A camera arm 2 mm high is a glued channel with a metal-foil flange above and below. We need the inner layer of each flange, between the foil and a piezo bender at up to 270 V. We build 20 a year, for dry indoor use.

Datum: the front post's axis; distances run rearward and to the left.
- Arm: from 1.53 ahead to 10.7 behind.
- Posts: 0.3 mm rods at 0 and 8.6.
- Brace: 0.3 mm rod, leaning 45 degrees sideways, at 9.25 and 0.1 to the right, through the upper flange only.
- Upright web: 0.175 to 0.323 left. Its 1 mm long fingers enter the flange at 1.6, 4.6 and 7.1, and a leg 0.3 mm long at each post.
- Bender: 0.3 mm thick, centred 1.27 left, clamped from 9.9 to 10.7. Its edge passes 0.065 mm from this layer.
- Nose plate across the front, to 2.05 left.

The whole pack may weigh only 0.9 g.

With 0.065 mm to a live edge, this layer has to insulate, so it is 0.023 mm PET, laser-cut, and has no windows even where the foil is opened to save mass.

The outline follows the loads. Along the arm it is a strip 0.975 mm wide. At the front it widens to 1.8 mm left of the posts, to meet the nose plate. At the rear an ear reaches 2.5 mm left, so that it covers the whole thickness of the clamped bender.

The posts and brace stand to the right of the web, so rounded lugs reach out to them and leave 0.25 mm of film outside each hole. Post holes are 0.4 mm for 0.3 mm rods. The brace leans, so its hole is a slot 0.65 mm long; the lower film is cut the same, and its slot stays empty. Finger notches are 1.2 mm long for 1 mm fingers. Epoxy fills this play.

The model, in CadQuery:

```python
"""Flange film. The origin is 3.1 mm behind the front post's axis; +x is left and +y rearward."""

import math
import cadquery as cq

skin = 0.05
film = 0.023
bond = 0.0125  # the adhesive between two layers of a laminate
faced, laminate = skin + bond + film, 2 * (skin + bond) + film  # a film with one skin, and with two
rod_d = 0.3
play = 0.1
rod_hole = rod_d + play
corner_room = 0.2  # a mortise is this much longer than its tenon
corner_r = 0.3
post_ys = (-3.1, 5.5)
brace_y = 6.15
brace_x = -0.1
brace_lean = 45
pan_y = -4.7
spacer_t = skin  # sets the crank's radius
crank_r = spacer_t + 2 * bond + laminate
link_y = pan_y + crank_r
frame_rear = 7.6
web_x = 0.175
frame_front = pan_y + laminate / 2
finger_l, finger_ys = 1.0, (-1.5, 1.5, 4.0)
leg_w = rod_d  # a leg of the web runs down each post and stands on the deck: the two set the arm's height and level
flange_x, flange_nose_x, flange_ear_x, flange_ear_y, lug_wall = 1.15, 1.8, 2.5, 6.3, 0.25


def brace_slot(thickness):
    """Length of the slot in which the brace leans through a sheet."""
    lean = math.radians(brace_lean)
    return rod_hole / math.cos(lean) + thickness * math.tan(lean)


thickness = film

slot, lug = brace_slot(faced), rod_hole / 2 + lug_wall
front_lug = (
    cq.Workplane("XY")
    .center(web_x, post_ys[0])
    .rect(2 * (web_x + lug), 2 * lug)
    .extrude(thickness)
    .edges("|Z")
    .fillet(lug_wall)
)
rear_lug = (
    cq.Workplane("XY")
    .center(web_x, (post_ys[1] + brace_y) / 2)
    .rect(2 * (web_x - brace_x + lug_wall) + slot, brace_y - post_ys[1] + 2 * lug)
    .extrude(thickness)
    .edges("|Z")
    .fillet(lug_wall)
)
piece = (
    cq.Workplane("XY")
    .polyline([
        (web_x, frame_front), (flange_nose_x, frame_front), (flange_nose_x, link_y), (flange_x, post_ys[0]),
        (flange_x, flange_ear_y - corner_r), (flange_ear_x, flange_ear_y), (flange_ear_x, frame_rear), (web_x, frame_rear),
    ])
    .close()
    .extrude(thickness)
    .union(front_lug)
    .union(rear_lug)
    .pushPoints([(web_x, y) for y in finger_ys])
    .rect(2 * laminate, finger_l + corner_room)
    .cutThruAll()
    .pushPoints([(brace_x, brace_y)])
    .slot2D(slot, rod_hole)
    .cutThruAll()
)

leg_end, leg_half = web_x + laminate + play / 2, (leg_w + play) / 2
for y in post_ys:
    piece = (
        piece.moveTo(0, y - leg_half)
        .lineTo(leg_end, y - leg_half)
        .lineTo(leg_end, y + leg_half)
        .lineTo(0, y + leg_half)
        .threePointArc((-rod_hole / 2, y), (0, y - leg_half))
        .close()
        .cutThruAll()
    )

result = piece
```
